The energy store of a wind-up bath toy, one in each of 100,000 toys a year.

- It lies in a fixed barrel with a 16.2 mm bore, 8.8 mm deep, and winds on a 6 mm core on the same axis.
- The core has a rounded catch for the inner end, cut in to 1.8 mm from the axis.
- The barrel has eight slots right through its wall, 1.8 mm wide and leaning by 28 degrees. The case closes them 9.2 mm from the axis. The outer end must hold in one during normal use, and jump to the next at 20 to 35 N mm when a child overwinds.
- It must take seven turns and then give about 17 N mm.
- Water gets in, with soap, and the toy is put away wet. There is a little grease.
- It is pushed into the barrel from the open side and stays there.

Seven turns and 17 N mm have to come from a space 16.2 mm across, under water. That calls for hard stainless strip, here 301, coiled on a strip former.

The strip is 8.5 mm wide, which leaves 0.3 mm in the barrel's depth, and 0.1 mm thick. There is about 484 mm of it. Run down, nine turns lie packed against the barrel and two open ones lead in to the core. Wound solid it makes 19.2 turns, 8.2 more, so seven turns are safe. Each turn adds 2π x 190,000 x 8.5 x 0.1³ / 12 / 484 = 1.75 N mm. To give 17 N mm at seven turns it must therefore reach 17 + 1.2 x 1.75 = 19.1 N mm when solid. That is 19.1 x 6 / (8.5 x 0.1²) = 1350 MPa, so the strip needs a tensile strength of at least 1700 MPa.

The program draws the spring free, which is the shape to coil, and not as it lies in the barrel. Coiled to its run-down radii, which the program sets a little apart so that they make 12 turns, it would give only (11 + 7 - 12) x 1.75 = 10.5 N mm at seven turns. The free shape is therefore more open. Only the two inner turns are coiled as they lie, so that they hug the core and the hook finds its catch. From there the radius grows from 6.4 mm to 16.5 mm at the outer end, so that winding solid bends all this strip alike, by 2 x 1350 / (190,000 x 0.1) = 0.142 per mm.

These outer 435 mm make 6.9 turns free and 16.8 solid. At seven turns the inner turns lie on the core, and the outer ones number 16.8 - 1.2 = 15.6. Each of them adds 1.75 x 484 / 435 = 1.95 N mm, so the spring gives (15.6 - 6.9) x 1.95 = 17 N mm. Free, it is about 31 mm across, so the coiler winds it into a sleeve, from which it is pushed into the barrel.

The inner end is bent into a small hook of 0.55 mm radius for the catch. The outer end is rolled back into a round loop, 1.2 mm across, that lies in a slot. Being round, it can lift out over the slot's leaning side when overwound, where a sharp hook would hold until something broke.

CAD program (CadQuery, mm):

```python
"""Mainspring, free: the shape to coil."""

import math
from itertools import accumulate
import cadquery as cq

STRIP_T = 0.1
STRIP_W = 8.5
STRIP_MODULUS = 190000
SOLID_STRESS = 1350  # MPa when the spring is wound solid; each packed coil is formed so much more open than it then lies
OPEN_COILS = (3.05, 3.05, 3.7, 4.4)  # the strip's radius at each half turn, from the core to the packed coils
PACKED_TURNS, COIL_PITCH, LAST_COIL_R = 10, 0.22, 8.03  # run down, and set a little apart; in truth they lie on one another, and the same length makes nine turns
HOOK_R, INNER_HOOK_L, OUTER_LOOP = 0.55, 0.6, 320


def spring_coils():
    """The half turns of the run-down spring: the length of each, its radius, and its radius when wound solid on the core."""
    marks = [*OPEN_COILS, *(LAST_COIL_R - COIL_PITCH / 2 * k for k in range(2 * PACKED_TURNS, -1, -1))]
    radii = [(a + b) / 2 for a, b in zip(marks, marks[1:])]
    ends = accumulate(math.pi * r for r in radii)
    return [(math.pi * r, r, math.sqrt(OPEN_COILS[0] ** 2 + STRIP_T * (end / math.pi - r / 2))) for r, end in zip(radii, ends)]


def free_coils():
    """The same lengths of strip as they are coiled: the angle and the radius of each. The open coils keep their radius, to hug the core."""
    bend = 2 * SOLID_STRESS / (STRIP_MODULUS * STRIP_T)
    coils = [(length, r if k < len(OPEN_COILS) else 1 / (1 / wound - bend)) for k, (length, r, wound) in enumerate(spring_coils())]
    return [(math.degrees(length / r), r) for length, r in coils]


def spring_moves():
    """The strip from its inner hook to its outer loop: (length, None) is a straight, (angle, radius) a bend, + anticlockwise."""
    return [(INNER_HOOK_L, None), (90, HOOK_R), *free_coils(), (-OUTER_LOOP, HOOK_R)]


SPRING_START = (OPEN_COILS[0] - HOOK_R - INNER_HOOK_L, -HOOK_R)


def strip_edge(aside):
    """Points along one side of the strip: its start, then the middle and the end of each move; aside is to the left of its middle."""
    (x, y), way = SPRING_START, 0.0
    points = [(x, y + aside)]
    for amount, radius in spring_moves():
        for _ in range(2):
            if radius:
                r, turned = math.copysign(radius, amount), way + math.radians(amount / 2)
                x += r * (math.sin(turned) - math.sin(way))
                y -= r * (math.cos(turned) - math.cos(way))
                way = turned
            else:
                x += amount / 2 * math.cos(way)
                y += amount / 2 * math.sin(way)
            points.append((x - aside * math.sin(way), y + aside * math.cos(way)))
    return points


left, right = strip_edge(STRIP_T / 2), strip_edge(-STRIP_T / 2)[::-1]

# out along the left side, back along the right
outline = cq.Workplane("XY").moveTo(*left[0]).lineTo(*left[2])
for middle, end in zip(left[3::2], left[4::2]):
    outline = outline.threePointArc(middle, end)
outline = outline.lineTo(*right[0])
for middle, end in zip(right[1:-2:2], right[2:-2:2]):
    outline = outline.threePointArc(middle, end)

result = outline.lineTo(*right[-1]).close().extrude(STRIP_W)
```
